At each corner of a quadcopter's propeller guard, a 9 mm wide spoke of 2 mm sheet runs from the arm's tip to the corner post, held by M3 screws 39.2 mm apart. Arm and post both end 2 mm above the spoke, and this part must fill that gap at both screws and help the spoke when the guard is pushed up or down or, in a wall bump, sideways with 16 N. Four go into each of 2,000 craft a year, and they sit in the propeller's wash.

Two loose washers would fill the gap, but they would add no stiffness and are easily lost. A single strip between the two screws does both jobs.

It is 2 mm polycarbonate sheet, the thickness of the gap, routed with round ends and two 3.2 mm holes. Lying on the spoke, it doubles the bending stiffness up and down, since two equal layers share the load.

The strip is 9 mm wide, the same as the spoke, so it blocks no more of the wash. Sideways the strip misses its task: with one screw at each end it can turn about both, and only friction resists. The spoke must take the bump alone, and 16 N × 39.2 mm over its 27 mm³ gives about 23 MPa. Polycarbonate yields at about 60 MPa, so the spoke holds without help, but the strip is there to give it. It must therefore be bonded to the spoke along its whole length with a solvent cement for polycarbonate, which adds no thickness. Both layers then bend together and offer 2 × 27 = 54 mm³, which brings the stress down to about 12 MPa. The part is symmetrical, so it can't be fitted the wrong way round.

CAD program (FreeCAD, mm):

```python
"""Guard brace. Doubles the spoke, and fills the gap between it and the arm's tip and corner post."""

import math
import FreeCAD as App
import Part
from FreeCAD import Vector

PLATE = 2
M3_HOLE = 3.2
ARM_TIP_HOLE = 168
LOBE_R = 91
LOBE_ANGLE = 66
GUARD_W = 9
CHORD = 2 * LOBE_R * math.sin(math.radians(LOBE_ANGLE / 2))
LOBE_C = CHORD / 2 + LOBE_R * math.sin(math.radians(LOBE_ANGLE - 45))
CORNER_POST_R = LOBE_C * math.sqrt(2) + LOBE_R

pitch = CORNER_POST_R - ARM_TIP_HOLE
x = pitch / 2
r = GUARD_W / 2

slot = Part.Wire([
    Part.LineSegment(Vector(-x, -r, 0), Vector(x, -r, 0)).toShape(),
    Part.Arc(Vector(x, -r, 0), Vector(x + r, 0, 0), Vector(x, r, 0)).toShape(),
    Part.LineSegment(Vector(x, r, 0), Vector(-x, r, 0)).toShape(),
    Part.Arc(Vector(-x, r, 0), Vector(-x - r, 0, 0), Vector(-x, -r, 0)).toShape(),
])
brace = Part.Face(slot).extrude(Vector(0, 0, PLATE))
for hole_x in (-x, x):
    brace = brace.cut(Part.makeCylinder(M3_HOLE / 2, PLATE, Vector(hole_x, 0, 0)))

result = brace
Part.show(result)
```
